- Job: the cross plate of the fork that holds a rubber track's front idler. It passes the tensioner's push to the fork's two arms.
- Datum: the tensioner's axis.
- Arms: 12 mm thick and 70 mm high, ending against the plate's front face. Their inner faces are 78 mm to each side.
- Tensioner: its flange, 124 x 70 mm, lies on the rear face, with M12 threads 45 mm to each side of the axis.
- The fork slides in a channel 184 mm wide, between bars that leave 70.6 mm of height at the sides.
- Push: 27 kN when the track drives in reverse.
- Packed mud and grit. Two to a machine, 240 a year.

The channel and the arms settle the outline. At 180 x 70 mm the plate covers both arms, with 2 mm to spare at each side and 0.6 mm between the bars. The real choice is thickness.

As the worst case I let all the push arrive at the two bolt lines, 39 mm inside the middle of each arm. Each half then bends the plate with 13.5 kN x 39 mm = 527 N m. Beside a 13.5 mm hole, 56.5 mm of width is left. At 15 mm thick that gives 248 MPa, and S355 yields at 355. The tensioner's flange really spreads the push out toward the arms, so the true figure is lower.

It is a laser-cut rectangle with two clearance holes. The bolts pass from the front into the tensioner's flange.

CAD program (CadQuery, mm):

```python
"""Yoke back."""

import cadquery as cq

CLEAR = {3: 3.4, 4: 4.5, 5: 5.5, 6: 6.6, 8: 9, 10: 11, 12: 13.5, 16: 17.5}  # clearance holes, ISO 273
YOKE_IN = 78
YOKE_T = 12
YOKE_H = 70
YOKE_BACK = 15
TENSIONER_BOLTS = [(-45, 0), (45, 0)]

result = (
    cq.Workplane("XZ")
    .rect(2 * (YOKE_IN + YOKE_T), YOKE_H)
    .pushPoints(TENSIONER_BOLTS)
    .circle(CLEAR[12] / 2)
    .extrude(-YOKE_BACK)
)
```
